Inside a glovebox, a cold store at -30 °C opens through an end wall, and this part is the outer skin of its insulated door, to be filled with foam and closed by a back plate 1.5 thick. From the centre of the opening, which is 270 wide and 484 high, a seal runs round 6 outside the edge, is 5 wide and holds the door 4 off the wall; the hinges' weld flags lie 150 to one side, the latch's post begins 160 to the other, and the latch bears on a plane 44 from the wall, up to 20 in from the door's edge and 40 above the middle. The latch presses with 120 N, a gloved hand pulls with 20 N, the gas around is dry, at room temperature and carries solvent vapour, and 60 are needed a year.

The skin must cover the seal, hold insulation and take the latch at its edge. The seal measures 292 x 506 outside, so a face of 300 x 515 covers it with at least 4 to spare on every side.

Both long edges are folded back by 40. This fills the space between the seal and the latch's plane, and leaves 37 for foam between skin and back plate. Through the opening that lets in about 0.13 m² x 50 K x 0.025 / 0.037 = 4.4 W.

The folded sides also do the carrying. One gives the hinge flags a flat face to be welded to; the other stands right beside the place where the latch presses, so the 120 N don't dent an unsupported sheet. Top and bottom stay open for welded end plates, and the blank needs only two bends.

Sheet of 1.5 is laser-cut and folded. 304 is left bare and passivated, because paint would meet solvent vapour here.

CAD program (CadQuery, mm):

```python
"""Freezer door, lying on its outer face.

The origin is the middle of that face, 44 from the wall; z runs toward the wall, and y along the door's height.
"""

import cadquery as cq

FREEZER_DOOR = (300, 515, 40)
THIN = 1.5  # thickness of the sheet, and inside radius of its bends


width, length, height = FREEZER_DOOR

inside = (
    cq.Workplane("XY", origin=(0, 0, THIN))
    .box(width - 2 * THIN, length, height - THIN, centered=(True, True, False))
    .faces("<Z")
    .edges("|Y")
    .fillet(THIN)
)

door = (
    cq.Workplane("XY")
    .box(width, length, height, centered=(True, True, False))
    .faces("<Z")
    .edges("|Y")
    .fillet(2 * THIN)
    .cut(inside)
)

result = door
```
